- Insulating back of a draw-out breaker's fixed frame, 690 V. It holds six live copper blades and carries two shutters.
- Datum: frame's middle (x), front edge (y, rearward), mounting surface (z); mm.
- Blades: 50×16, x 0 and ±90, z 130 and 240, y 302–450. Their brackets seat at y 345, each with two 4.8 screws, 30 apart, 36 above the blade's middle.
- Breaker contacts, 50×42, surround the blades up to y 319.
- Shutters slide upright in front of y 299.6; guide slots 7.3 wide, x ±126.5, z 158 and 212.
- Two sprung pushers, 6 square, x ±140.5, z 185.
- Side plates: x ±157.5; slots z 65 and 373, ending at y 348; screws y 337, z 30, 347, 392.
- Rails: x ±151.8–155.8, z 117.5–228.7, ending at y 336.
- Racking pushes 3 kN rearward. Faults peak at 121 kA. Blades reach 110 °C.
- 3,000 a year.

The wall must insulate copper at 110 °C and hold it through a fault. It is compression moulded in BMC, a thermoset that doesn't soften at that heat.

- **Fault:** 121 kA in neighbouring blades gives 2×10⁻⁷ × 121,000² / 0.09 = 32.5 kN/m, or 4.8 kN on a 148 mm blade. Beams about 13 mm high fill the gaps between the blades of each row. They leave at most 0.35 mm beside a blade, so it is caught before it gathers speed.
- **Fault, up and down:** a pole's two blades carry the same current in opposite directions, 110 mm apart. They repel with 2×10⁻⁷ × 121,000² / 0.11 = 26.6 kN/m, or 3.9 kN each, and the beams don't stop that. The force centres at y 376, so unless the switchboard's bars hold the blade, the rear edge of its sleeve takes 3.9 × 51 / 20 = 10 kN. The sleeve's 6.5 mm wall alone, loaded 15 mm out from the web, would see 10,000 × 15 / (64 × 6.5² / 6) = 333 N/mm², and BMC breaks at about 100. The brackets' seats back the upper sleeves. Under each lower blade, two ribs mirror the seats above it, 11 mm wide and down to 41.5 mm under the blade's middle. They bring the stress to 10,000 × 15 / (2 × 11 × 33² / 6) = 38 N/mm².
- **Racking:** a 5 mm web alone would bow under 3 kN. Ribs 5 mm thick and 25 mm deep stiffen it, and tabs in the side plates' slots take the push.
- **Shroud:** a box stands forward to y 299.6, so the blade tips lie 2.4 mm behind its front face. Its 60 × 53 mm openings leave 5 mm round the contacts.
- **Shutters:** four 7 mm posts guide them. Square holes 41 mm long keep the pushers from tilting.

The screw holes in the sides are drilled, as they lie across the mould's opening.

The part in FreeCAD (millimetres):

```python
"""Rear wall."""

import math
import FreeCAD as App
import Part
from FreeCAD import Vector

SIDES = (1, -1)
DRAFT = 0.5
FRAME_X, FRAME_T, FRAME_REAR = 160, 2.5, 355
WALL_X = FRAME_X - FRAME_T
FRAME_REAR_Z = 423
REAR_WALL_Y, MASK_Y, BRACE_Y, SPRING_WELL = 325, 299.6, 368, 2
REAR_WALL_SCREWS = [(337, 30), (337, 347), (337, 392)]
REAR_WALL_TABS = (65, 373)
RAIL_X = (151.8, 155.8)
RAIL_Z = (117.5, 228.7)
RAIL_TAIL = 336
POLE_PITCH = 90
POLES = {"L1": -POLE_PITCH, "L2": 0, "L3": POLE_PITCH}
BAR_W = 50
BAR_T = 16
UPPER_Z = 240
LOWER_Z = 130
TERMINALS = [(x, z) for x in POLES.values() for z in (LOWER_Z, UPPER_Z)]
ANGLE_X = (-15, 15)
ANGLE_SCREW = 28
ANGLE_Y = {"lower": 230, "upper": 256, "blade": 345}  # where the back of each bar's angle bracket bears; this wall has only the blades'
BOLT_X = POLE_PITCH / 2
SHUTTER_MID = (296.15, (UPPER_Z + LOWER_Z) / 2)
PUSHER_X = (137.5, 143.5)
SHUTTER_POSTS = [(x, z) for x in (-126.5, 126.5) for z in (-27, 27)]

UP = Vector(0, 0, 1)


def shrink(start, end, draft):
    """How far the draft brings the sides in from start to end."""
    return abs(end - start) * math.tan(math.radians(draft))


def prism(near, far):
    """The solid between two outlines drawn in x, y at a height of -y, stood up so that they lie in x, z."""
    return Part.makeLoft([near, far], True, True).rotated(Vector(0, 0, 0), Vector(1, 0, 0), 90)


def rect_outline(u0, u1, v0, v1, r, h):
    if not r:
        return Part.makePolygon([Vector(u0, v0, h), Vector(u1, v0, h), Vector(u1, v1, h), Vector(u0, v1, h), Vector(u0, v0, h)])
    return Part.Wire([
        Part.makeLine(Vector(u0 + r, v0, h), Vector(u1 - r, v0, h)),
        Part.makeCircle(r, Vector(u1 - r, v0 + r, h), UP, 270, 360),
        Part.makeLine(Vector(u1, v0 + r, h), Vector(u1, v1 - r, h)),
        Part.makeCircle(r, Vector(u1 - r, v1 - r, h), UP, 0, 90),
        Part.makeLine(Vector(u1 - r, v1, h), Vector(u0 + r, v1, h)),
        Part.makeCircle(r, Vector(u0 + r, v1 - r, h), UP, 90, 180),
        Part.makeLine(Vector(u0, v1 - r, h), Vector(u0, v0 + r, h)),
        Part.makeCircle(r, Vector(u0 + r, v0 + r, h), UP, 180, 270),
    ])


def slot_outline(x, z0, z1, r, h):
    return Part.Wire([
        Part.makeCircle(r, Vector(x, z1, h), UP, 0, 180),
        Part.makeLine(Vector(x - r, z1, h), Vector(x - r, z0, h)),
        Part.makeCircle(r, Vector(x, z0, h), UP, 180, 360),
        Part.makeLine(Vector(x + r, z0, h), Vector(x + r, z1, h)),
    ])


def rect(start, end, u0, u1, v0, v1, r=0, draft=DRAFT):
    """A block along y that shrinks toward the end."""
    u0, u1 = min(u0, u1), max(u0, u1)
    d = shrink(start, end, draft)
    return prism(rect_outline(u0, u1, v0, v1, r, -start),
                 rect_outline(u0 + d, u1 - d, v0 + d, v1 - d, r - d if r else 0, -end))


def rects(start, end, width, height, centres, r=0, draft=DRAFT):
    return [rect(start, end, x - width / 2, x + width / 2, z - height / 2, z + height / 2, r, draft) for x, z in centres]


def discs(start, end, diameter, centres, draft=DRAFT):
    way = Vector(0, 1 if end > start else -1, 0)
    tip = diameter / 2 - shrink(start, end, draft)
    return [Part.makeCone(diameter / 2, tip, abs(end - start), Vector(x, start, z), way) for x, z in centres]


def slot(start, end, x, z0, z1, width, draft=DRAFT):
    """An upright slot, from centre to centre."""
    r = width / 2
    return prism(slot_outline(x, z0, z1, r, -start),
                 slot_outline(x, z0, z1, r - shrink(start, end, draft), -end))


def pocket(start, end, radius, u0, u1, v0, v1, r, draft):
    """A cut whose floor is blended into its walls."""
    room = rect(start, end, u0, u1, v0, v1, r, draft)
    return room.makeFillet(radius, [e for e in room.Edges if abs(e.CenterOfMass.y - end) < 0.01])


def angle_screws(z, up):
    """Where the angles of a row of bars are screwed down."""
    return [(x + dx, z + up * (BAR_T / 2 + ANGLE_SCREW)) for x in POLES.values() for dx in ANGLE_X]


def rail_notches():
    """For the rails' tails"""
    return [rect(REAR_WALL_Y, RAIL_TAIL + 1, s * (RAIL_X[0] - 1.4), s * FRAME_X, RAIL_Z[0] - 2, RAIL_Z[1] + 2, draft=3) for s in SIDES]


def blade_slots():
    """Through the sleeves"""
    return rects(REAR_WALL_Y, ANGLE_Y["blade"], BAR_W + 1, BAR_T + 1, TERMINALS)


def make_rear_wall():
    web, mid, half, seat = REAR_WALL_Y + 5, SHUTTER_MID[1], WALL_X, ANGLE_Y["blade"]
    pushers = [(s * sum(PUSHER_X) / 2, mid) for s in SIDES]
    posts = [(x, mid + z) for x, z in SHUTTER_POSTS]
    screws = angle_screws(LOWER_Z, 1) + angle_screws(UPPER_Z, 1)
    ribs_x = (3.5 - half, -BOLT_X, BOLT_X, half - 3.5)
    ribs_z = (12.5, 70, LOWER_Z, mid, UPPER_Z, 305, 362, FRAME_REAR_Z - 4.5)

    wall = rect(REAR_WALL_Y, FRAME_REAR, -half, half, 9, FRAME_REAR_Z - 1, 3)
    wall = wall.cut([pocket(FRAME_REAR, web, 2.5, x0 + 2.5, x1 - 2.5, z0 + 2.5, z1 - 2.5, 4, 1)
                     for x0, x1 in zip(ribs_x, ribs_x[1:]) for z0, z1 in zip(ribs_z, ribs_z[1:])])

    # sleeves, the angles' seats, and their mirror image under the lower blades, which a fault pushes down
    sleeves = rects(web, seat, BAR_W + 14, BAR_T + 14, TERMINALS, r=4, draft=1)
    seats = [slot(web, seat, x, z - ANGLE_SCREW, z, 11, draft=1) for x, z in screws]
    backs = [slot(web, seat, x, z, z + ANGLE_SCREW, 11, draft=1) for x, z in angle_screws(LOWER_Z, -1)]  # no screws in these
    wall = wall.fuse(sleeves + seats + backs).removeSplitter()

    # guides; beams that brace the blades against a fault's force
    guides = discs(web, BRACE_Y, 16, pushers, draft=1)
    beams = rects(web, BRACE_Y, 298, 14, [(0, LOWER_Z), (0, UPPER_Z)], r=3, draft=1)
    wall = wall.fuse(guides + beams).removeSplitter()

    wall = wall.fuse([rect(web, RAIL_TAIL + 6, s * (RAIL_X[0] - 6), s * (half - 2), RAIL_Z[0] - 7, RAIL_Z[1] + 7, 2, draft=1)
                      for s in SIDES]).removeSplitter()
    wall = wall.cut(rail_notches()).removeSplitter()
    wall = wall.fuse(rects(web, 344, 18, 12, [(s * (half - 12), z) for s in SIDES for _, z in REAR_WALL_SCREWS], r=2, draft=1)).removeSplitter()
    wall = wall.fuse(rects(REAR_WALL_Y, 348, 8, 4.2, [(s * (FRAME_X - 4), z) for s in SIDES for z in REAR_WALL_TABS])).removeSplitter()

    # the mask that the shutters close
    wall = wall.fuse(rects(REAR_WALL_Y, MASK_Y, 264, 172, [(0, mid)], r=4)).removeSplitter()
    windows = rects(MASK_Y, REAR_WALL_Y, 60, 53, TERMINALS, r=2, draft=1)
    windows += rects(MASK_Y, REAR_WALL_Y, 20, 53, [(s * BOLT_X, z) for s in SIDES for z in (LOWER_Z, UPPER_Z)], r=2, draft=1)
    windows += rects(MASK_Y, REAR_WALL_Y, 240, 47, [(0, mid)], r=2, draft=1)
    wall = wall.cut(windows).removeSplitter()
    wall = wall.fuse(discs(MASK_Y, MASK_Y - 6.9, 7, posts)).removeSplitter()
    wall = wall.cut(discs(MASK_Y - 6.9, MASK_Y + 7, 2.5, posts)).removeSplitter()

    wall = wall.cut(blade_slots()).removeSplitter()
    wall = wall.cut(rects(BRACE_Y, seat, BAR_W + 0.7, BAR_T, TERMINALS)).removeSplitter()
    wall = wall.cut(rects(BRACE_Y, REAR_WALL_Y, 6.9, 6.9, pushers)).removeSplitter()
    wall = wall.cut(discs(REAR_WALL_Y, REAR_WALL_Y + SPRING_WELL, 12, pushers, draft=1)).removeSplitter()
    wall = wall.cut(discs(seat, web, 4.2, screws)).removeSplitter()
    wall = wall.cut([Part.makeCylinder(2, 16, Vector(side * half, y, z), Vector(-side, 0, 0))
                     for side in SIDES for y, z in REAR_WALL_SCREWS])
    return wall.removeSplitter()


result = make_rear_wall()
Part.show(result)
```
